This pinion sits on the elbow motor of a welding robot and drives the first gear stage.

Measure from the motor's mounting face. The shaft is 19 mm in diameter and 40 mm long, with a 6 × 6 × 20 mm key that starts 3 mm from its end. The wheel has 78 teeth of module 1.5 and a 20° pressure angle. It runs 78 mm from the shaft, and its teeth lie from 27 to 43 mm out. The motor goes in and out through a 46 mm hole, with the pinion already on it.

Peak torque is 11 N m in both directions, at up to 4,000 rpm. The gears run in grease and should outlast the robot. 400 a year.

A centre distance of 78 mm with 78 teeth of module 1.5 leaves 26 teeth, a 3:1 stage. The tip diameter is 42 mm, so the pinion passes the 46 mm hole with 2 mm to spare all round.

The teeth are 14 mm wide and end flush with the shaft, which gives 13 mm of contact with the wheel. The tooth force is 11 / 0.0195 = 564 N, and root stress about 564 / (13 × 1.5 × 0.35) = 83 MPa. Wear matters more than strength, so the steel is 16MnCr5, hobbed and case-hardened, with the bore ground afterwards.

A hub 34 mm across extends 14 mm toward the motor. It lengthens the seat on the shaft and takes an M4 set screw, a quarter turn from the keyway. The key carries the torque, and the screw only stops the pinion creeping along the shaft.

The model, in build123d:

```python
"""Elbow pinion. z = 0 is the toothed end, flush with the shaft's end and 40 mm from the motor's face; z points toward the motor."""

import math
from typing import NamedTuple
from build123d import *

PITCH = {3: 0.5, 4: 0.7, 5: 0.8, 6: 1, 8: 1.25, 10: 1.5, 12: 1.75, 16: 1.5, 23: 1, 32: 1.5}
CLEARANCE = {3: 3.4, 4: 4.5, 5: 5.5, 6: 6.6, 8: 9, 10: 11}  # ISO 273, medium
SUNK_HEAD = 2.24  # ISO 10642, in diameters
DRILL_POINT = 140
LEAD_IN = 0.5


class Cut(NamedTuple):
    """Machined features of one size. Their mouths lie on the plane, whose z points out of the metal."""

    kind: str
    plane: Plane
    size: object
    depth: float
    points: tuple = ((0, 0),)
    fine: float = 0
    spare: float = 2  # pitches that the drill goes past a thread

    @property
    def pitch(self):
        return self.fine or PITCH[self.size]


class Key(NamedTuple):
    """A DIN 6885 A key on its shaft: sunk is the depth of the shaft's keyway."""

    shaft: float
    width: float
    height: float
    length: float
    sunk: float

    @property
    def top(self):
        return self.shaft / 2 - self.sunk + self.height


class Motor(NamedTuple):
    """A servomotor: its face lies on z = 0 and its shaft points down."""

    name: str
    side: float
    corner: float
    length: float
    flange: float
    spigot: float
    circle: float
    screw: int
    shaft: float
    key: Key
    socket: float
    kg: float


class Gear(NamedTuple):
    module: float
    teeth: int
    z: tuple
    backlash: float = 0.08  # comes off each tooth

    @property
    def pitch_r(self):
        return self.module * self.teeth / 2

    @property
    def tip_r(self):
        return self.pitch_r + self.module


def polar(radius, angle):
    return radius * math.cos(math.radians(angle)), radius * math.sin(math.radians(angle))


def facing(way, x=0, y=0, z=0):
    """A plane through a point that looks one way; seen from the front or from +x, its y is up."""
    normal = {"+x": (1, 0, 0), "-x": (-1, 0, 0), "+y": (0, 1, 0), "-y": (0, -1, 0), "+z": (0, 0, 1), "-z": (0, 0, -1)}
    return Plane((x, y, z), (0, 1, 0) if "x" in way else (1, 0, 0), normal[way])


ELBOW_MOTOR = Motor(
    "AC servomotor 400 V 1.4 kW 4.5 N m with shaft seal, 24 V brake, resolver and PT1000",
    side=100, corner=22, length=185, flange=10, spigot=80, circle=110, screw=6,
    shaft=40, key=Key(19, 6, 6, 20, 3.5), socket=21, kg=7,
)
ELBOW_PINION = Gear(1.5, 26, (0, 14))
C = LEAD_IN
ELBOW_PINION_BLANK = [(9.5, 0, C), (ELBOW_PINION.tip_r, 0), (ELBOW_PINION.tip_r, 14), (17, 14), (17, 28, C), (9.5, 28, C)]
SET_SCREW_FROM_END = 4.5


def set_screw_hole(blank):
    """The M4 thread across a pinion's hub, a quarter turn from its keyway."""
    (hub, end), bore = blank[-2][:2], blank[0][0]
    return [Cut("tap through", facing("+y", 0, hub, end - SET_SCREW_FROM_END), 4, hub - bore + 1)]


ADD = Mode.ADD
CUT = Mode.SUBTRACT


def outline(points, corner=fillet):
    """A polygon; a third number at a point is the radius, or chamfer, of that corner."""
    area = sum(a[0] * b[1] - b[0] * a[1] for a, b in zip(points, [*points[1:], points[0]]))
    with BuildSketch() as shape:
        Polygon(*[p[:2] for p in (points if area > 0 else points[::-1])], align=None)
        for x, y, size in (p for p in points if len(p) == 3):
            corner(shape.vertices().sort_by_distance((x, y, 0))[0], size)
    return shape.sketch


def oblong(width, height, radius=0, at=(0, 0)):
    with BuildSketch() as shape:
        with Locations(at):
            if 2 * radius == height:
                SlotOverall(width, height)
            elif radius:
                RectangleRounded(width, height, radius)
            else:
                Rectangle(width, height)
    return shape.sketch


def prism(sketch, start, end, plane=Plane.XY, mode=ADD, taper=0):
    way = plane.z_dir * math.copysign(1, end - start)
    extrude(plane.offset(start) * sketch, abs(end - start), dir=way, taper=taper, mode=mode)


def block(x, y, z, radius=0, mode=ADD):
    prism(oblong(abs(x[1] - x[0]), abs(y[1] - y[0]), radius, (sum(x) / 2, sum(y) / 2)), *z, mode=mode)


def spin(section, plane=Plane.XY, mode=ADD, corner=chamfer):
    """Revolves a section of radii and heights about the plane's z."""
    revolve(plane.location * (Plane.XZ * outline(section, corner)), Axis(plane.origin, plane.z_dir), mode=mode)


def pilot_drill(cut):
    """Diameter and full depth of the hole that is drilled before tapping or reaming."""
    if "tap" in cut.kind:
        return round(cut.size - cut.pitch, 1), cut.depth + cut.spare * cut.pitch
    return round(cut.size - 0.2, 1), cut.depth + 1


def cutter(cut):
    """The room that one machined feature takes."""
    with BuildPart() as room:
        if cut.kind in ("face", "flank", "pocket"):
            prism(oblong(*cut.size), -cut.depth, 0)
        elif cut.kind == "spigot":
            inner, outer = cut.size[0] / 2, cut.size[1] / 2
            spin([(inner - LEAD_IN, 0), (inner, -LEAD_IN), (inner, -cut.depth), (outer, -cut.depth), (outer, 0)])
        else:
            r = cut.size / 2
            mouth, floor = [(r, 0)], [(0, -cut.depth)]
            if cut.kind in ("fit", "line"):
                mouth = [(r + LEAD_IN, 0), (r, -LEAD_IN)]
            if cut.kind == "countersink":
                mouth = [(sink_diameter(cut) / 2, 0), (r, r - sink_diameter(cut) / 2)]
            if cut.kind in ("tap", "ream"):
                d, deep = pilot_drill(cut)
                floor = [(d / 2, -cut.depth), (d / 2, -deep), (0, -deep - d / 2 / math.tan(math.radians(DRILL_POINT / 2)))]
            spin([(0, 0), *mouth, (r, -cut.depth), *floor])
    return room.part


def sink_diameter(cut):
    return SUNK_HEAD * next(d for d, hole in CLEARANCE.items() if hole == cut.size)


def machine(cuts):
    rooms = [cut.plane.location * Pos(x, y) * room for cut, room in zip(cuts, map(cutter, cuts)) for x, y in cut.points]
    if rooms:
        add(rooms, mode=CUT)


def keyway(key, start, end):
    block((0, key.top + 0.2), (-key.width / 2, key.width / 2), (start, end), mode=CUT)


def cut_teeth(gear):
    """Involute gaps of 20 degrees, with a tooth on +x."""
    base, root = gear.pitch_r * math.cos(math.radians(20)), gear.pitch_r - 1.25 * gear.module
    first, last = max(base, root), gear.tip_r + 0.2

    def unrolled(radius):
        angle = math.acos(base / radius)
        return math.tan(angle) - angle

    def half_gap(radius):
        at_pitch = (math.pi * gear.module / 2 + gear.backlash) / (2 * gear.pitch_r)
        return math.degrees(at_pitch + unrolled(radius) - unrolled(gear.pitch_r))

    with BuildSketch(mode=Mode.PRIVATE) as gap:
        with BuildLine():
            for side in (1, -1):
                ThreePointArc(*[polar(r, side * half_gap(r)) for r in (first, (first + last) / 2, last)])
            foot = [polar(r, half_gap(first)) for r in sorted({first, root}, reverse=True)]
            Polyline(*foot, *[(x, -y) for x, y in foot[::-1]])
            Line(polar(last, half_gap(last)), polar(last, -half_gap(last)))
        make_face()
    gaps = [Rot(0, 0, (k + 0.5) * 360 / gear.teeth) * gap.face() for k in range(gear.teeth)]
    prism(Sketch(gaps), *gear.z, mode=CUT)


blank = ELBOW_PINION_BLANK
gear = ELBOW_PINION
cuts = set_screw_hole(ELBOW_PINION_BLANK)
key = ELBOW_MOTOR.key

with BuildPart() as wheel:
    spin(blank)
    machine(cuts)
    if key:
        keyway(key, -1, 40)
    cut_teeth(gear)

result = wheel.part
```
